This is the support under one quarter of a wheelchair's seat, 160 a year. It closes an opening in a welded 6061 frame and carries a removable cushion.

The opening is 204 mm long and 160 mm wide, between box tubes 20 mm wide with level tops. The next panel shares the tube at one end, so leave room there for both welds. The cushion is 210 x 162 mm, centred on the opening, with a plywood base. It has two M4 threads on its cross centreline, 46 mm to each side of the middle, reached from below.

A 100 kg user may rest on two panels only: 500 N each, and 1,250 N in a bump, spread by the cushion. Metal beside the welds is good for 110 MPa. Keep it light.

A flat sheet welded over the opening is a light support that also braces the frame. I cut it by laser from 2 mm 6061. As a plate on four edges, 1,250 N spread over the opening gives about 100 MPa, just inside the 110 MPa limit. At 1.5 mm it would be near 175. At rest it sags about 1 mm, which the cushion hides.

The panel is 216 x 168 mm: 6 mm of lap on the tubes at its ends and 4 mm at its sides. Two panels on one tube stay 8 mm apart, enough for both welds. The edge stands 3 mm beyond the cushion all round, so the weld stays clear of the cloth. Corners have an 8 mm radius.

Two 4.5 mm holes at 46 mm from the middle pass the M4 screws.

CAD program (OpenSCAD, mm):

```openscad
// Seat panel.

$fn = 96;

PANEL_T = 2;
SEAT_PAD = [210, 162];  // length, width
PANEL_RIM = 3;
PAD_CORNER = 8;
SCREW_D = 4.5;
eps = 0.01;

function pad_screws(pad) = [for (side = [-1, 1]) [0, side * (pad[1] / 2 - 35)]];

module oblong(length, width, corner) {
    offset(r = corner)
        square([length - 2 * corner, width - 2 * corner], center = true);
}

// A flat piece on z = 0 with holes of one diameter at the given places.
module panel(pad, d, places) {
    difference() {
        linear_extrude(PANEL_T)
            oblong(pad[0] + 2 * PANEL_RIM, pad[1] + 2 * PANEL_RIM, PAD_CORNER);
        for (p = places)
            translate([p[0], p[1], -eps])
                cylinder(d = d, h = PANEL_T + 2 * eps);
    }
}

panel(SEAT_PAD, SCREW_D, pad_screws(SEAT_PAD));
```
